Between a toy's crank and its speed governor we need one more step up, by 2.2 and then by 2.5. 200,000 a year.

Take heights along the axis from the lower wall's upper face. That wall is 0.8 mm thick, and the governor moves 0.35 mm below it, or 0.27 mm when it has risen by its own play. The upper wall runs from 3.4 to 4.2 mm. Both are acetal and have 0.88 mm holes for this part. Module 0.25, pressure angle 20 degrees.

The driving wheel is nylon, 22 teeth, shift -0.25, at heights 2.55 to 3.25 and 4.0 mm away. Below it on the same axis are a pinion 3.8 mm across, down to 1.45, and a hub 2.3 mm across, down to the lower wall. The driven pinion is nylon, 8 teeth, shift +0.3, reaches up to 1.15 and is 3.5 mm away. The case's side wall is 2.9 mm from the axis.

At worst the driving wheel pushes with 0.73 N, when someone twists the toy's feet. In running it pushes with 0.18 N at most.

A step of 2.2 from 22 teeth gives a pinion of 10, and 2.5 into 8 teeth gives a wheel of 20. Both are one moulding with the pivots. I use acetal, since both partners are nylon. The holes are acetal too, a pair that wears more and can squeak. But in running the pivots press on them with no more than about 1 MPa, so I accept that in a toy.

The wheel sits low, at 0.15 to 1.15, where the 8-tooth pinion is. Its tip radius of 2.68 mm passes the driving wheel's hub by 0.17 mm and the case by about 0.2 mm. The pinion runs from there up to 3.25 and covers the driver's full width. With 0.73 N on one tooth's tip, its root sees about 23 MPa, which acetal bears easily.

The pivots are 0.8 mm thick, with 0.08 mm of play and pointed ends. A 1.7 mm arbor forms the shoulders and leaves 0.15 mm of end float. The lower pivot ends 0.1 mm inside its wall. The gate sits on that end, and its torn stub must not reach the governor. A stub of up to 0.2 mm stands 0.1 mm out of the wall, or 0.18 mm when the arbor has dropped by half its float, and so stays clear by about 0.1 mm even when the governor has risen.

The part in CadQuery (millimetres):

```python
"""Third gear. Its axis is Z, and Z = 0 lies 0.2 mm above the lower wall's upper face."""

from math import acos, cos, degrees, pi, radians, sin, tan
import cadquery as cq

SLACK = 0.1  # the lower pivot ends this far inside its wall
CASE_SIDE = 4.0
MIDDLE = (-1.0, -0.2)  # faces of the lower wall, along Z
CASE_FLOOR = 0.8
INSIDE = CASE_SIDE - CASE_FLOOR
END_FLOAT = 0.15  # of each arbor, in all
PIVOT_POINT = 0.15
MODULE, PRESSURE_ANGLE = 0.25, 20
ADDENDUM, DEDENDUM, ROOT_ROUND = 1.0, 1.45, 0.25  # in modules
BACKLASH = 0.1  # off the gear of each pair that is shifted inward: no mesh binds or drops a tooth while its centres are within 0.1
THIRD_PINION, THIRD_WHEEL = (10, 0.25), (20, -0.3)
TIER_1 = (-0.05, 0.95)
TIER_3 = (2.35, 3.05)
SHOULDERS = (MIDDLE[1] + END_FLOAT / 2, INSIDE - END_FLOAT / 2)  # thrust faces of the arbors
PIVOT_D = 0.8
PIVOT_END = 3.9
ARBOR_D = 1.7
SHORT_PIVOT = MIDDLE[0] + SLACK


def polar(radius, angle):
    return radius * cos(radians(angle)), radius * sin(radians(angle))


def gear(teeth, shift, bottom, top):
    """Involute teeth with round roots, the first on +x."""
    pitch = MODULE * teeth / 2
    base, tip, root = pitch * cos(radians(PRESSURE_ANGLE)), pitch + MODULE * (ADDENDUM + shift), pitch - MODULE * (DEDENDUM - shift)
    thick = MODULE * (pi / 2 + 2 * shift * tan(radians(PRESSURE_ANGLE))) - (BACKLASH if shift < 0 else 0)
    involute = lambda r: tan(acos(base / r)) - acos(base / r)
    half = lambda r: degrees(thick / (2 * pitch) + involute(pitch) - involute(max(r, base)))
    low = root + MODULE * ROOT_ROUND
    middle = (base + tip) / 2
    outline = cq.Workplane("XY", origin=(0, 0, bottom)).moveTo(*polar(low, -half(low)))
    for k in range(teeth):
        at = k * 360 / teeth
        outline = (
            outline.lineTo(*polar(base, at - half(base)))
            .threePointArc(polar(middle, at - half(middle)), polar(tip, at - half(tip)))
            .lineTo(*polar(tip, at + half(tip)))
            .threePointArc(polar(middle, at + half(middle)), polar(base, at + half(base)))
            .lineTo(*polar(low, at + half(low)))
            .threePointArc(polar(root, at + 180 / teeth), polar(low, at + 360 / teeth - half(low)))
        )
    return outline.close().extrude(top - bottom)


def disc(diameter, low, high):
    return cq.Workplane("XY", origin=(0, 0, low)).circle(diameter / 2).extrude(high - low)


def pivots(low, high):
    """Pointed pivots through the part being built."""
    return disc(PIVOT_D, low, high).faces("|Z").edges().chamfer(PIVOT_POINT)


result = (
    pivots(SHORT_PIVOT, PIVOT_END)
    .union(disc(ARBOR_D, *SHOULDERS))
    .union(gear(*THIRD_WHEEL, *TIER_1))
    .union(gear(*THIRD_PINION, TIER_1[1], TIER_3[1]))
)
```
